This axle carries and drives one omni wheel of a 19 kg indoor robot, with up to 186 N across it and 2.2 N m at peak; 105,000 are needed a year. Measured outward from the wheel's middle, a 6802 bearing (15 x 24 x 5 mm) sits from -34.5 to -29.5 mm and a 688 (8 x 16 x 5 mm) from 22 to 27 mm, the wheel's 12.05 mm bore runs from -18 to 18 mm, and a slot 3.1 mm wide and 3 mm deep across the wheel's outer end takes the torque. A wave washer of 12.2 x 17 mm, squeezed to 1.2 mm, presses on the wheel's inner end, the gearmotor's 6 mm shaft, with a flat 2.5 mm from its centre, reaches in to -20 mm, and the axle goes in from the motor's side through a 21 mm bore while the wheel already stands in its frame, which is open from -27.5 to 22 mm.

The axle enters from the motor's side, so its diameters step down outward: a 17.5 mm collar, 11.94 mm through the wheel, 8 mm in the outer bearing. The collar passes the 21 mm bore, stops the inner bearing on one face and backs the wave washer on the other. The inner journal is 15 mm, and both journals are 0.005 mm over size for a light press.

With 186 N at the wheel's middle, bending is 186 × 32 × 24.5/56.5 = 2.6 N m, or 15 MPa in the 12 mm section. Plain free-cutting steel is ample, and it turns fast.

A 6 mm bore, 17 mm deep, takes the motor shaft. An M4 set screw through the collar, 24 mm inward of the wheel's middle, presses on the flat where the frame is open. A 3 mm cross hole at 16.5 mm outward holds a pin that lies in the wheel's slot. The axle is turned from bar, bored from the other end and cross-drilled in a jig. Both journals are ground last: k5 allows +1 to +7 µm on the 8 mm one and +1 to +9 µm on the 15 mm one, which is finer than plain turning holds. As drawn, each journal meets its shoulder in a sharp corner, where a grinding wheel leaves a radius that can hold the bearing off its shoulder. Each needs an undercut there, 1 mm wide and 0.2 mm deep, turned before grinding.

The part in CadQuery (millimetres):

```python
"""Wheel axle. z = 0 is its motor end, 34.5 inward of the wheel's middle, and z points outward."""

import cadquery as cq

ROLLER_PIN = 3
ROW = 9  # each row of rollers from the wheel's middle
AXLE_D, AXLE_COLLAR_D, JOURNAL_FIT = 12, 17.5, 0.005  # k5
AXLE_START = -34.5
OUTER_BEARING = 22
SET_SCREW_AT, DRIVE_PIN_AT = -24, 2 * ROW - ROLLER_PIN / 2
WAVE_FITTED = 1.2  # a wave washer, free 2.2, takes up the scatter in the wheel's length, 0.4 each way
MOTOR_SHAFT = 6
BEARINGS = {"688": (8, 16, 5), "6802": (15, 24, 5)}

AXLE_COLLAR, AXLE_JOURNAL, AXLE_BORE = -2 * ROW - WAVE_FITTED - AXLE_START, OUTER_BEARING - AXLE_START, 17
AXLE_L = AXLE_JOURNAL + BEARINGS["688"][2]
INNER_R, OUTER_R = ((BEARINGS[name][0] + JOURNAL_FIT) / 2 for name in ("6802", "688"))
AXLE = [(INNER_R - 0.5, 0), (INNER_R, 0.5), (INNER_R, BEARINGS["6802"][2]), (AXLE_COLLAR_D / 2, BEARINGS["6802"][2]), (AXLE_COLLAR_D / 2, AXLE_COLLAR), (AXLE_D / 2 - 0.03, AXLE_COLLAR),
        (AXLE_D / 2 - 0.03, AXLE_JOURNAL - 1), (AXLE_D / 2 - 0.8, AXLE_JOURNAL), (OUTER_R, AXLE_JOURNAL), (OUTER_R, AXLE_L - 0.5), (OUTER_R - 0.5, AXLE_L)]

axle = (
    cq.Workplane("XZ")
    .polyline([(0, AXLE_BORE + 1.8), (MOTOR_SHAFT / 2, AXLE_BORE), (MOTOR_SHAFT / 2, 0.4), (MOTOR_SHAFT / 2 + 0.4, 0), *AXLE, (0, AXLE_L)])
    .close()
    .revolve(360, (0, 0), (0, 1))
)
set_screw = cq.Workplane("XZ").center(0, SET_SCREW_AT - AXLE_START).circle(4 / 2).extrude(10)
drive_pin = cq.Workplane("XZ").center(0, DRIVE_PIN_AT - AXLE_START).circle(ROLLER_PIN / 2).extrude(AXLE_D, both=True)

result = axle.cut(set_screw).cut(drive_pin)
```
